- Job: holds the fixed bearings of a ball screw at the rear of an electric rod cylinder and closes the barrel.
- Datum: the barrel's rear end face; distances run rearward.
- Barrel: 53 mm square, 40 H8 bore, M6 threads on a 38 mm square. Its screws come from behind, through this part.
- Bearings: two 10 x 26 x 8 mm, back to back, from 9 to 25 mm. Outer rings clamped by an M30 x 1 ring, 6 mm long, 21 mm bore.
- Motor plate: front face at 26 mm, 36 mm bore, 9 mm thick, centred on this part.
- Piston skirt, 29 mm across, comes back to 5 mm and meets a rubber washer, 31 x 21 x 2 mm.
- On top: a flush breather disc, 10 x 3 mm, venting the barrel, and at 18 mm an M5 jacking post with a 10 mm stud.
- Thrust: 981 N steady, 1,357 N peak, both ways.
- Indoors, dusty. 1,000 a year.

The bearings must sit true to both the barrel and the motor plate. I turn the block from 53 mm square 6061-T6 bar, with bearing seat, ring thread and rear pilot cut in one chucking. A 3 mm spigot centres it in the barrel and a 5 mm pilot in the plate. The ring's thread runs inside that pilot, which leaves 3 mm of wall.

The washer's pocket ends at 7 mm and the bearing seat starts at 9 mm, so the shoulder is a 2 mm web. At 1,357 N it carries 16 N per mm of rim on a 1.6 mm lever, about 40 MPa in bending, before the ring's clamping force. An undercut 26.4 mm across lets the outer ring's corner pass, so its face lies flat.

The vent is drilled at 4 mm, ahead of the breather's centre, because the washer would cover it further back. The post's hole stops 0.9 mm short of the bearing seat, so its depth needs watching. That holds only for the flat bottom drawn: the point of a common 118° drill would reach 1.3 mm further and break into the seat. So the drill stops with its tip at 12.6 mm, and a flat-bottomed 4.2 mm cutter squares the hole to that depth.

The model, in FreeCAD:

```python
"""Rear block."""

import FreeCAD as App
import Part
from FreeCAD import Vector

EDGE = 0.4  # broken edges
LEAD_IN = 0.5  # mouths of bores, ends of spigots
FINE_EDGE = 0.3
PILOT_PLAY = 0.05
M5 = (5, 0.8)
RETAINER_THREAD = (30, 1)
M6_CLEAR = 6.6
RELIEF_W, RELIEF_OVER = 2, 0.4  # run-out groove of the fine threads, and how much wider than the thread it is in a bore
BODY = 53
BOLT_SQUARE = 38  # ISO 15552 size 40
BODY_R = (BODY - BOLT_SQUARE) / 2
BORE = 40  # the barrel's, H8; it centres the spigot
SPIGOT_L = 3
POCKET_D = 31  # takes a buffer and the end of the piston
BREATHER_D, BREATHER_T = 10, 3
PLENUM_D, PLENUM_DEEP, VENT_D = 8, 4, 3  # under each breather
BLOCK_L = 26
BLOCK_BREATHER_AT, POST_AT = 6.5, 18
BLOCK_VENT_AT, BLOCK_POCKET_AT = 4, 7
SHOULDER_D, SEAT_AT = 21, 9
BEARING_D = 26
SEAT_RELIEF_D = BEARING_D + RELIEF_OVER  # an undercut lets the outer ring's small corner pass, so its face lies on the shoulder
PILOT_D, PILOT_L = 36, 5
BLOCK_RELIEF_D = RETAINER_THREAD[0] + RELIEF_OVER
POST_TAP = 11.3
POST_DRILL = 12.6
BOLTS = [(x * BOLT_SQUARE / 2, y * BOLT_SQUARE / 2) for x, y in ((1, 1), (-1, 1), (-1, -1), (1, -1))]


def core(thread):
    """Tap drill of a thread."""
    return thread[0] - thread[1]


def disc(d, z0, z1):
    return Part.makeCylinder(d / 2, z1 - z0, Vector(0, 0, z0))


def sink(d, size):
    """A 90 degree countersink at the mouth of a hole that runs up from z = 0."""
    return Part.makeCone(d / 2 + size, d / 2 - size, 2 * size)


def rims(shape, *circles):
    """The round edges about the piece's axis at each (diameter, z)."""
    return [e for e in shape.Edges if isinstance(e.Curve, Part.Circle)
            and any(abs(e.Curve.Radius - d / 2) < 1e-4 and (e.Curve.Center - Vector(0, 0, z)).Length < 1e-4
                    for d, z in circles)]


def on_top(z):
    """A place on the block's top face, with its z pointing into the metal."""
    return App.Placement(Vector(0, BODY / 2, z), App.Rotation(Vector(1, 0, 0), 90)).toMatrix()


def breather_seat(z, vent_z):
    return [
        disc(BREATHER_D, 0, BREATHER_T).transformed(on_top(z)),
        sink(BREATHER_D, FINE_EDGE).transformed(on_top(z)),
        disc(PLENUM_D, 0, PLENUM_DEEP).transformed(on_top(z)),
        disc(VENT_D, 0, (BODY - POCKET_D) / 2 + 1).transformed(on_top(vent_z)),
    ]


spigot, pilot, end = BORE - PILOT_PLAY, PILOT_D - PILOT_PLAY, BLOCK_L + PILOT_L

block = Part.makeBox(BODY, BODY, BLOCK_L, Vector(-BODY / 2, -BODY / 2, 0))
block = block.makeFillet(BODY_R, [e for e in block.Edges if abs(e.CenterOfMass.z - BLOCK_L / 2) < 1e-3])
block = block.makeChamfer(EDGE, [e for e in block.Edges if abs(e.CenterOfMass.z - BLOCK_L / 2) > 1])
block = block.fuse(disc(spigot, -SPIGOT_L, 0))
block = block.fuse(disc(pilot, BLOCK_L, end)).removeSplitter()

for d, z0, z1 in (
    (SHOULDER_D, -SPIGOT_L, end),
    (POCKET_D, -SPIGOT_L, BLOCK_POCKET_AT),
    (BEARING_D, SEAT_AT, end),
    (SEAT_RELIEF_D, SEAT_AT, SEAT_AT + RELIEF_W),
    (BLOCK_RELIEF_D, BLOCK_L - RELIEF_W, BLOCK_L),
    (RETAINER_THREAD[0], BLOCK_L, end),
):
    block = block.cut(disc(d, z0, z1))
block = block.removeSplitter()
block = block.makeChamfer(LEAD_IN, rims(block, (spigot, -SPIGOT_L), (POCKET_D, -SPIGOT_L), (pilot, end), (BEARING_D, BLOCK_L - RELIEF_W)))

holes = [disc(M6_CLEAR, 0, BLOCK_L).translated(Vector(x, y, 0)) for x, y in BOLTS]
holes += breather_seat(BLOCK_BREATHER_AT, BLOCK_VENT_AT)
holes += [
    disc(core(M5), 0, POST_DRILL).transformed(on_top(POST_AT)),
    disc(M5[0], 0, POST_TAP).transformed(on_top(POST_AT)),
]
for hole in holes:
    block = block.cut(hole)

result = block.removeSplitter()
Part.show(result)
```
